Each wheel of a 75 kg skid-steered robot needs a driven shaft that goes into the hull from outside with its hub already welded on. Distances run outwards from the robot's mid-plane: a 17 mm self-aligning bearing centred near 180 mm with its set screw at 172.5; a 17 mm bore sprocket from 203 to 228 with a 5 x 5 x 20 key centred at 215.5; a 20 mm bore ball bearing from 252 to 264, held inboard by a 1.2 mm circlip; a pressed-on seal sleeve, bore 22 and outside 26, from 264 to 280, which a puller must be able to grip; then an 8 mm hub flange from 307 and a 6 mm rim from 315, both bored 25.2. The tyre brings 370 N upwards at 318 mm, 220 N sideways 180 mm below the axis, and 22 N m of torque, in wet silt; make twenty a year.

All the rings come on from the inboard end, so the shaft grows towards the wheel: 17, 19, 20, 22, 24 and 28 mm. Each pressed ring slides freely until it reaches its own seat. The 3 mm neck of 24 mm behind the 26 mm sleeve leaves a gap for a puller's blades.

I turn it from S355, which welds well to the hub, and plate it after welding. At the outer bearing the load bends it with 370 × 0.060 + 220 × 0.180 = 62 N m. At the 19 mm circlip groove 57 N m remains, which gives 85 MPa, and the keyway sees a little more. In bar this thick the steel yields at 345 MPa; fatigue at the sharp groove is still to be tested.

The keyway is 3 mm deep. At 22 N m the key presses with 22 / 0.0085 = 2.6 kN. A flat 0.5 mm deep takes the inner bearing's set screw, so its burr cannot jam the bearing on the shaft. The 25 mm spigot runs on to 325 mm and centres both hub and rim.

CAD program (CadQuery, mm):

```python
"""Axle. Along z, which is the distance from the robot's middle. It steps up toward the wheel, so that each ring is pressed over its own seat only."""

import cadquery as cq

TRACK = 636
RIM_DISC = 6
WALL = 3
PLAY, LEAD_IN = 0.2, 0.5
PRESS_FIT, SLIDE_FIT = 0.01, 0.02  # a bearing has one ring pressed and one sliding
HULL_W = 510
SIDE_X, INNER_X = HULL_W / 2 - WALL, 189  # inboard faces of the side and inner walls
AXLE_END, TAIL_D, RELIEF_D, SHOULDER_D, SPIGOT_D = 167, 17, 19, 28, 25
AXLE_BEARING = (20, 42, 12, 27)  # 6004: bore, outside, width, inner ring
SLEEVE, SLEEVE_FIT, PULLER_NECK = (22, 26, 16), 0.02, (24, 3)  # bore, outside, length; behind it, the neck for a puller's blades
SHAFT_CLIP = (19, 1.3, 1.2, 2.6)
FLANGE_INSET = 2
FLANGE_SCREW = 14.5
KEY_W, KEY_L, KEY_DEPTH = 5, 20, 3  # DIN 6885 A
FLAT_L, FLAT_DEPTH = 8, 0.5
HUB_T = 8
SPROCKET_GAP = 11
SPROCKET_L = 25
INSERT_X = INNER_X - FLANGE_INSET
FLAT_X = INSERT_X - FLANGE_SCREW
SPROCKET_X = INNER_X + WALL + SPROCKET_GAP
KEY_X, RELIEF_X = SPROCKET_X + SPROCKET_L / 2, SPROCKET_X + SPROCKET_L
SEAT_X, SLEEVE_X = SIDE_X - 3.5, SIDE_X + AXLE_BEARING[2]
SHOULDER_X = SLEEVE_X + SLEEVE[2]
HUB_X = TRACK / 2 - RIM_DISC / 2 - HUB_T
AXLE_TIP = TRACK / 2 + 7

tail, relief = (TAIL_D - SLIDE_FIT) / 2, RELIEF_D / 2
seat, sleeve, step = (AXLE_BEARING[0] + PRESS_FIT) / 2, (SLEEVE[0] + SLEEVE_FIT) / 2, SLEEVE_X + LEAD_IN
neck, neck_end = PULLER_NECK[0] / 2, SHOULDER_X + PULLER_NECK[1]

# (radius, z) corners, with the chamfers of both ends and of the sleeve's seat
profile = [
    (0, AXLE_END), (tail - 1, AXLE_END), (tail, AXLE_END + 1),
    (tail, RELIEF_X), (relief, RELIEF_X),
    (relief, SEAT_X - 1), (seat, SEAT_X),
    (seat, step), (sleeve - LEAD_IN, step), (sleeve, step + LEAD_IN),
    (sleeve, SHOULDER_X), (neck, SHOULDER_X),
    (neck, neck_end), (SHOULDER_D / 2, neck_end),
    (SHOULDER_D / 2, HUB_X), (SPIGOT_D / 2, HUB_X),
    (SPIGOT_D / 2, AXLE_TIP - 1), (SPIGOT_D / 2 - 1, AXLE_TIP), (0, AXLE_TIP),
]
axle = cq.Workplane("XZ").polyline(profile).close().revolve(360, (0, 0), (0, 1))

clip_groove = (
    cq.Workplane("XY")
    .workplane(offset=SIDE_X)
    .circle(sleeve)
    .circle(SHAFT_CLIP[0] / 2)
    .extrude(-SHAFT_CLIP[1])
)
keyway = (
    cq.Workplane("XZ")
    .workplane(offset=TAIL_D / 2 - KEY_DEPTH)
    .center(0, KEY_X)
    .slot2D(KEY_L + PLAY, KEY_W, 90)
    .extrude(KEY_W)
)
flat = cq.Workplane("XY").box(TAIL_D, 2 * FLAT_DEPTH, FLAT_L).translate((0, -TAIL_D / 2, FLAT_X))

result = axle.cut(clip_groove).cut(keyway).cut(flat)
```
